- Removable cover over the rear service opening of a bench machine. It carries the mains inlet, fan and cable entries.
- Datum: machine centre line, right positive as seen from the front, and bench top.
- Rear frame: face 364 mm wide, from 17 to 125 mm high. Opening 280 x 78 mm, centred 67 mm high. M3 threads at ±147 mm, 35 and 99 mm high.
- Mains inlet: snaps into a 27.5 x 32 mm cut-out in 1.5 mm sheet, at -112, 58 high.
- Earth stud: M4 at -112, 92 high. Inside, a toothed washer under its nut bites through the panel's coat to bare steel.
- Fan: 60 mm square, screws on a 50 mm square, at 90, 67 high. It blows outward, and fingers must not reach its blades.
- D-shell socket: cut-out 19.5 x 11 mm, screws 25 mm apart, at 10, 50 high.
- Two M12 cable glands at -66 and -40, both 82 high.
- Workshop air; 230 V behind it. 300 a year.

The inlet's barbs grip 1.5 mm sheet, and that settles the thickness. A flat steel blank in DC01 is stiff enough at this size, conducts the earth, and needs only laser cutting and powder coating.

It measures 308 x 94 mm. That overlaps the opening by 14 mm at the sides, where the M3 screws are, and by 8 mm above and below. Four screws free the whole panel with everything on it.

The fan blows through nine slots cut in the sheet, so no separate guard is needed. They are 4 mm high with 2 mm bars between them, and their lengths, from 29 to 56 mm, follow the fan's circle. The glands get 12.3 mm holes. The earth stud sits just above the inlet, which keeps the first earth lead short.

The model, in build123d:

```python
"""Rear panel."""

import math
from functools import cache
from build123d import *

CLEAR = {2.5: 2.9, 3: 3.4, 4: 4.5, 5: 5.5, 8: 9}
SHEET = 1.5
BASE_BACK = 490
REAR_T = 15
DSUB_CUT = (19.5, 11)
DSUB_PITCH = 25
REAR_Y = BASE_BACK + REAR_T
REAR_WINDOW, REAR_MID_Z = (280, 78), 67
REAR_SCREWS = [(x, REAR_MID_Z + z) for x in (-147, 147) for z in (-32, 32)]
INLET, INLET_CUT, SERIAL, FAN, FAN_PITCH = (-112, 58), (27.5, 32), (10, 50), (90, REAR_MID_Z), 50
REAR_GLANDS, REAR_EARTH = [(-66, 82), (-40, 82)], (-112, 92)
RIGHT = (1, 0, 0)
BACK = (0, 1, 0)
FRONT = (0, -1, 0)
CUT = Mode.SUBTRACT
FROM_BASE = (Align.CENTER, Align.CENTER, Align.MIN)


def facing(point, way):
    """A place at point whose z runs along way."""
    return Location(Plane(point, z_dir=way))


def grid(dx, dy, at=(0, 0)):
    return [(at[0] + i * dx / 2, at[1] + j * dy / 2) for i in (-1, 1) for j in (-1, 1)]


def boss(points, way, d, length, mode=Mode.ADD):
    with Locations(*[facing(p, way) for p in points]):
        Cylinder(d / 2, length, align=FROM_BASE, mode=mode)


def drill(points, way, d, depth):
    boss(points, way, d, depth, CUT)


def window(plane, points, w, h, r, depth):
    """Rounded openings, cut against the plane's normal."""
    with BuildSketch(plane) as shape:
        with Locations(*points):
            SlotOverall(max(w, h), min(w, h), rotation=90 * (h > w)) if 2 * r >= min(w, h) else RectangleRounded(w, h, r)
    extrude(shape.sketch, -depth, dir=plane.z_dir, mode=CUT)


def front_at(y):
    """The plane at y that faces the operator, with x and z as its axes."""
    return Plane((0, y, 0), RIGHT, FRONT)


def dsub_opening(plane, at):
    window(plane, [at], *DSUB_CUT, 2, SHEET)
    drill([plane.from_local_coords((at[0] + k * DSUB_PITCH / 2, at[1])) for k in (-1, 1)], -plane.z_dir, 3.1, SHEET)


@cache
def make_rear_panel():
    face = front_at(REAR_Y)
    with BuildPart() as panel:
        with BuildSketch(face):
            with Locations((0, REAR_MID_Z)):
                RectangleRounded(REAR_WINDOW[0] + 28, REAR_WINDOW[1] + 16, 3)
        extrude(amount=-SHEET)
        window(face, [INLET], *INLET_CUT, 0.5, SHEET)  # IEC 60320 C14
        dsub_opening(face, SERIAL)
        for k in range(-4, 5):
            window(face, [(FAN[0], FAN[1] + 6 * k)], round(2 * math.sqrt(28**2 - (6 * k) ** 2)), 4, 2, SHEET)
        for points, d in ((REAR_SCREWS, CLEAR[3]), (grid(FAN_PITCH, FAN_PITCH, FAN) + [REAR_EARTH], CLEAR[4]), (REAR_GLANDS, 12.3)):
            drill([(x, REAR_Y, z) for x, z in points], BACK, d, SHEET)
    return panel.part


result = make_rear_panel()
```
